This is the floor panel at either end of a carrier's load bed. It must lift out for service of the hull below. Yearly need: 200.

Datum: panel centre, x across, y towards the doors. Steel tubes 40 mm wide support it, centred at y = -244 and +225; the first is shared with the next panel, half each. Side tubes have their inner faces at x = 335 either way, and ribs and braces stand on them from x = 345. A 25 mm aluminium tube will be welded across under the middle. M5 threads wait in the end supports at x = 90 and 270 either way, y = 233 either way. The doors' inner face is at y = 245.

Two 12 mm door bolts drop through at x = 17 either way, y = 234, into 14 mm holes that go right through the tube below. In the worst case the whole 300 kg load rests here, doubled by bumps. Boots, mud and rain.

Someone has to lift this panel out, so I choose aluminium: 5052-H32 sheet, 3 mm, laser cut, which also welds well to the tube below.

With 300 kg spread over the panel, the sheet spans up to 211 mm between the middle tube and an end support and sees about 33 MPa, or 66 on a bump. Its yield is near 190 MPa. Beside the middle tube's welds, where the sheet bends most, heat softens it to between 65 and 90 MPa: a full bump can just reach yield there and leave a slight set, but the sheet breaks only above 165 MPa.

At 686 x 486 mm it laps the side tubes by 8 mm and leaves 2 mm to the ribs and to the doors. Eight 5.5 mm holes match the threads.

The door bolts come down 9 mm from the edge. Single holes there would leave a rim of 3 mm at most to tear, so one notch, 54 mm wide and 22 deep, clears both bolts and lets mud fall out. Its inner corners have an 8 mm radius. All cut edges except those of the screw holes and the two upright corners at the notch's mouth are broken by 0.25 mm, for hands and for the coating. Those two corners are drawn sharp, and must be filed off by as much before coating.

The model, in CadQuery:

```python
"""End floor. Its underside lies on z = 0, and the doors are towards -y: half a turn about z from the brief's datum."""

import cadquery as cq

EDGE_BREAK = 0.25  # cut edges that a hand meets are brushed off before they are coated
TUBE = 30
BED_L = 1790
CROSS_Y = 406
FLOOR_T = 3
FLOOR_W = 686
FLOOR_GAP = 2
FLOOR_SCREWS_X = (-270, -90, 90, 270)
FLOOR_SCREW_IN = 10
DOOR_GAP = 2
BOLT_HOLE = 14
BOLT_CASE = (24, 22, 90)
BOLT_X = DOOR_GAP + TUBE / 2
ENDS = (-1, 1)
CLEARANCE = {3: 3.4, 4: 4.5, 5: 5.5, 6: 6.6, 8: 9, 10: 11, 12: 13.5, 16: 16.5, 22: 22.5}

END_FLOOR_L = BED_L / 2 - CROSS_Y - 1.5 * FLOOR_GAP


def floor_holes(length):
    return [(x, s * (length / 2 - FLOOR_SCREW_IN)) for s in ENDS for x in FLOOR_SCREWS_X]


def make_end_floor():
    # notch for the door bolts
    notch = (
        cq.Workplane("XY")
        .center(0, -END_FLOOR_L / 2)
        .rect(2 * BOLT_X + BOLT_HOLE + 6, 2 * BOLT_CASE[1])
        .extrude(FLOOR_T)
        .edges("|Z")
        .fillet(8)
    )
    return (
        cq.Workplane("XY")
        .rect(FLOOR_W, END_FLOOR_L)
        .extrude(FLOOR_T)
        .edges("|Z")
        .fillet(5)
        .cut(notch)
        .faces("|Z")
        .edges()
        .chamfer(EDGE_BREAK)
        .faces(">Z")
        .workplane(origin=(0, 0, FLOOR_T))
        .pushPoints(floor_holes(END_FLOOR_L))
        .hole(CLEARANCE[5])
    )


result = make_end_floor()
```
